A patrol robot's frame needs two top members, 60 a year, each carrying the equipment plate above and the suspension below. Measured from the front end, each one meets 6 mm bulkheads at 9–15 and 105–111 mm, 30 mm square posts centred at 345 and 590, and a 30 mm brace that rises at 30° from the vertical and meets its underside at 740. Cross ties of the same width join its inner side at 345, 590 and 935, the last flush with the rear end. Four 6 mm tabs, welded to its outer side at 80, 515, 625 and 900 with their tops flush, take the equipment plate's bolts. At 785 two lugs, 30 mm apart, grip its sides and bring in a rear damper, which pushes up with 1.9 kN in a hard bump. The frame is open to road spray.

The damper decides the section, because it pushes 45 mm behind the brace. That is 1,900 × 45 = 86 N·m. With its rounded corners, a 30 × 30 × 2 square tube has a section modulus of about 1,865 mm³, so it sees 46 MPa. If the brace were missing, the arm back to the post's face would be 180 mm and the stress 183 MPa, too near the 235 MPa yield of S235 for a welded part under repeated load.

The 30 mm width fits between the damper lugs, and its flat sides take posts, ties and lugs without notching. The piece is therefore a plain saw cut, 950 mm long, with square ends. It is welded into the frame and painted black with it. A 4 mm hole at mid-length faces down and drains the tube. Open ends would let spray in where the paint doesn't reach, and it would rust the 2 mm wall from inside. A push-in plastic plug for 30 × 30 × 2 tube therefore closes each end, fitted after painting. The last tie's weld is ground flush with the rail's rear end, so that the plug's head seats. The parts list takes two plugs per rail, 120 a year.

The part in CadQuery (millimetres):

```python
"""Rail, along Z from its front end; +X faces down in the robot. A bought plug closes each end after painting."""

import cadquery as cq

TUBE = 30
TUBE_WALL = 2
VENT_D = 4
RAIL_Y = (-480, 470)

length = RAIL_Y[1] - RAIL_Y[0]
width = TUBE

bore = (
    cq.Workplane("XY")
    .rect(TUBE - 2 * TUBE_WALL, width - 2 * TUBE_WALL)
    .extrude(length)
    .edges("|Z")
    .fillet(3 - TUBE_WALL)
)
vent = (
    cq.Workplane("YZ", origin=(TUBE / 2, 0, length / 2))
    .circle(VENT_D / 2)
    .extrude(-TUBE_WALL)
)

result = (
    cq.Workplane("XY")
    .rect(TUBE, width)
    .extrude(length)
    .edges("|Z")
    .fillet(3)
    .cut(bore)
    .cut(vent)
)
```
